Inside a microscope objective, a thick meniscus lens must be centred in a brass barrel's 22 mm bore and kept a fixed 20 mm of air ahead of the next lens group. Taking the front end of the holder as datum, it meets the previous holder's flat ring (18 to 21.6 mm across) at 0 and the next one's (18 to 21.4) at 26.0; the lens is 19 across, its convex front face has a radius of 14.8 with the crown at 0.5, and its rim ends at 9.6. Light grazing the wall of the long air space must not reach the image, a clamping load of 110 N runs from end to end and must bypass the glass, the front points down in use at 5 to 40 °C, and the yearly need is 5,000.

One piece can both hold the lens and space the next group: a brass C360 tube faced to 26.0 mm, so no separate spacer adds its error to the air gap. Brass follows the barrel's expansion. The 21.99 mm outside slides closely in the bore.

The lens drops in from the rear and rests with its convex face on the edge of an 18 mm hole, 3.55 from the front. Front down, its weight lies on metal. The 19.4 bore leaves 0.2 a side for silicone, injected through four 1.2 mm holes.

A smooth tail would mirror grazing light. Seven grooves, 1.1 wide and 0.4 deep, break it up, and black oxide darkens them. They stop 1.8 mm short of the lens rim, so the bond has a plain bore. The wall under the grooves is still 0.9 mm.

The part in CadQuery (millimetres):

```python
"""Second cell. Its mouth, the rear end, is at z = 0; the front end, the datum, is at z = 26."""

import math
import cadquery as cq

EDGE = 0.2  # broken edges
NOSE_LIP_T = 1.1
BORE_D = 22
FRONT_FLINT = (0, 4, 23.2)
FRONT_CROWN = (FRONT_FLINT[2], 6, -25.8)
MENISCUS = (14.8, 6, 12)
SHORT_AIR, LONG_AIR = 1, 20  # between the groups, on the axis
LENS_D = 19
FRONT_FLINT_AT = NOSE_LIP_T + 0.2  # the lip of the objective's nose clears its front lens
FRONT_CROWN_AT = FRONT_FLINT_AT + FRONT_FLINT[1]
MENISCUS_AT = FRONT_CROWN_AT + FRONT_CROWN[1] + SHORT_AIR
MIDDLE_FLINT_AT = MENISCUS_AT + MENISCUS[1] + LONG_AIR
CELL_D = BORE_D - 0.01
SEAT_D = 18
LENS_GUARD = 0.5  # a cell stands this far beyond the face on its seat
BOND = 0.2  # a side: the silicone swells with heat as fast as the gap between brass and glass opens
GLUE_HOLES, GLUE_HOLE_D, GLUE_SINK_D = 4, 1.2, 1.6  # the silicone is injected through them
GLUE_FROM_SEAT = 3
SECOND_CELL_AT = MENISCUS_AT - LENS_GUARD
THIRD_CELL_AT = MIDDLE_FLINT_AT - LENS_GUARD
GLARE_GROOVES, GLARE_FROM, GLARE_PITCH, GLARE_W, GLARE_D = 7, 1.5, 2, 1.1, 20.2  # in the second cell's tail


def sag(radius, d):
    """How far a lens face at diameter d lies behind its vertex."""
    return radius - math.copysign(math.sqrt(radius**2 - d**2 / 4), radius) if radius else 0


# Seat and glue holes are measured from the cell's mouth.
LENGTH = THIRD_CELL_AT - SECOND_CELL_AT
CELL_BORE_D = LENS_D + 2 * BOND
SEAT = round(LENGTH - LENS_GUARD - sag(MENISCUS[0], SEAT_D), 2)
GLUE = SEAT - GLUE_FROM_SEAT


def round_bar(d, start, length):
    """A circle about the axis, extruded from z = start."""
    return cq.Workplane("XY", origin=(0, 0, start)).circle(d / 2).extrude(length)


def round_the_wall(d, z, count):
    """Workplanes for radial holes in a wall of outside diameter d."""
    planes = []
    for k in range(count):
        angle = 2 * math.pi / count * k
        x, y = math.cos(angle), math.sin(angle)
        planes.append(cq.Workplane(cq.Plane((d / 2 * x, d / 2 * y, z), (0, 0, 1), (x, y, 0))))
    return planes


cell = (
    round_bar(CELL_D, 0, LENGTH)
    .edges("%CIRCLE")
    .chamfer(EDGE)
    .cut(round_bar(CELL_BORE_D, 0, SEAT))
    .cut(round_bar(SEAT_D, 0, LENGTH))
    .faces("<Z")
    .edges(cq.selectors.RadiusNthSelector(0))
    .chamfer(EDGE)
)

for wall in round_the_wall(CELL_D, GLUE, GLUE_HOLES):
    cell = cell.copyWorkplane(wall).cskHole(GLUE_HOLE_D, GLUE_SINK_D, 90, depth=CELL_D / 4)

for k in range(GLARE_GROOVES):  # they trap grazing light
    cell = cell.cut(round_bar(GLARE_D, GLARE_FROM + k * GLARE_PITCH, GLARE_W))

result = cell
```
